In a robot's elbow, a reducer's flange must be clamped against the casting. The part that does so also carries one half of a hard stop.

Datum: the casting's front face on the reducer's axis; 0° is level, 90° is up.
- Flange: 110 mm across, from 0 to 21, with twelve clearance holes for M4 on a 102 mm circle from 15°. The casting has M4 threads behind them.
- The casting's round nose is 128 mm across.
- The output, 85 mm across, turns inside. A turning link, 92 mm across, begins at 32.
- Stop block, on the front: two of those screws, at 75° and 105°, and a 5 mm dowel at 90°, 52 mm from the axis, sunk 6.5 mm into this part. A hit brings up to 4.5 kN along the circle.
- A 4 mm gauge key, 3 mm deep, must find this part at 0°.
- Indoors, visible; 300 a year.

The clamp has to press on the flange and nowhere else. So it is a stepped ring: its 110 mm bore slips over the flange, and its inner lip lies on the flange's front. It ends 0.2 mm short of the casting, which leaves all the screws' force on the reducer.

All of that is round, so I turn it from 6061-T6 tube, then drill, ream and slot it, and paint it. Both bores, the lip's back, the dowel's hole, the slot and the seats of the screws and the stop block are masked: paint would jam the slip fit, and creep under the screws' force. The lip is 10 mm thick and ends at 31, 1 mm clear of the turning link. Its 86 mm bore clears the output by 0.5 mm all round. Outside it starts at the nose's 128 mm and steps down to 124 and 116 mm.

Twelve 4.5 mm holes follow the flange. The dowel's hole is reamed through for a press fit. If the dowel took the whole 4.5 kN, it would press with 4,500 / (5 × 6.5) = 138 MPa, which this alloy bears. A slot 4 mm wide and 3 mm deep crosses the front at 0° for the key.

The part in FreeCAD (millimetres):

```python
"""J4 collar. Z runs forward along the reducer's axis, with the casting's front face at Z = 141; X is level (0 degrees) and Y is up."""

import math
import FreeCAD as App
import Part
from FreeCAD import Vector

CLEAR = {3: 3.4, 4: 4.5, 5: 5.5, 6: 6.6, 8: 9, 10: 11, 12: 14}


def polar(radius, angle):
    return radius * math.cos(math.radians(angle)), radius * math.sin(math.radians(angle))


def ring(circle, count, start=0):
    return [polar(circle / 2, start + 360 * k / count) for k in range(count)]


LEAD = 0.5
PRESS = 0.02
ELBOW_FRONT = 141
COLLAR_R = 64
J4_FLANGE_D = 110
J4_FLANGE_T = 21
J4_OUTPUT_D = 85
J4_CASE_BOLTS = ring(102, 12, 15)
COLLAR_END = 172
J4_BLOCK_DOWEL = [(0, 52)]
COLLAR_SEAT = ELBOW_FRONT + J4_FLANGE_T
COLLAR_SECTION = [(J4_FLANGE_D / 2, ELBOW_FRONT + 0.2, LEAD), (COLLAR_R, ELBOW_FRONT + 0.2, LEAD), (COLLAR_R, 157, 1), (62, 157), (62, 165, 1.5), (58, 165),
                  (58, COLLAR_END, 1), (J4_OUTPUT_D / 2 + 0.5, COLLAR_END, LEAD), (J4_OUTPUT_D / 2 + 0.5, COLLAR_SEAT, LEAD), (J4_FLANGE_D / 2, COLLAR_SEAT)]


def chamfered(section):
    """The points of a lathe section (r, z); a third number chamfers that corner."""
    points = []
    for before, corner, after in zip(section[-1:] + section[:-1], section, section[1:] + section[:1]):
        if len(corner) == 2:
            points.append(corner)
            continue
        for other in (before, after):
            share = corner[2] / math.dist(corner[:2], other[:2])
            points.append(tuple(a + (b - a) * share for a, b in zip(corner[:2], other[:2])))
    return points


def spun(section):
    """Revolves a lathe section about the z axis."""
    points = [Vector(r, 0, z) for r, z in chamfered(section)]
    face = Part.Face(Part.makePolygon(points + points[:1]))
    return face.revolve(Vector(0, 0, 0), Vector(0, 0, 1), 360)


def holes(spots, d):
    """Through holes between the collar's seat and its end, with 1 mm to spare at both ends."""
    return [Part.makeCylinder(d / 2, COLLAR_END - COLLAR_SEAT + 2, Vector(x, y, COLLAR_SEAT - 1)) for x, y in spots]


def slot(inner, outer, width=4, depth=3):
    """A milled slot in the end face, along X. At this width and depth it is a mastering slot: a gauge key enters two of them when their axis stands at zero."""
    return Part.makeBox(outer - inner, width, depth + 1, Vector(inner, -width / 2, COLLAR_END - depth))


COLLAR_HOLES = holes(J4_CASE_BOLTS, CLEAR[4])
COLLAR_DOWEL = holes(J4_BLOCK_DOWEL, 5 - PRESS)
COLLAR_MARK = slot(J4_OUTPUT_D / 2 - 2, COLLAR_R - 3)

part = spun(COLLAR_SECTION)
for tool in COLLAR_HOLES + COLLAR_DOWEL + [COLLAR_MARK]:
    part = part.cut(tool)

result = part
Part.show(result)
```
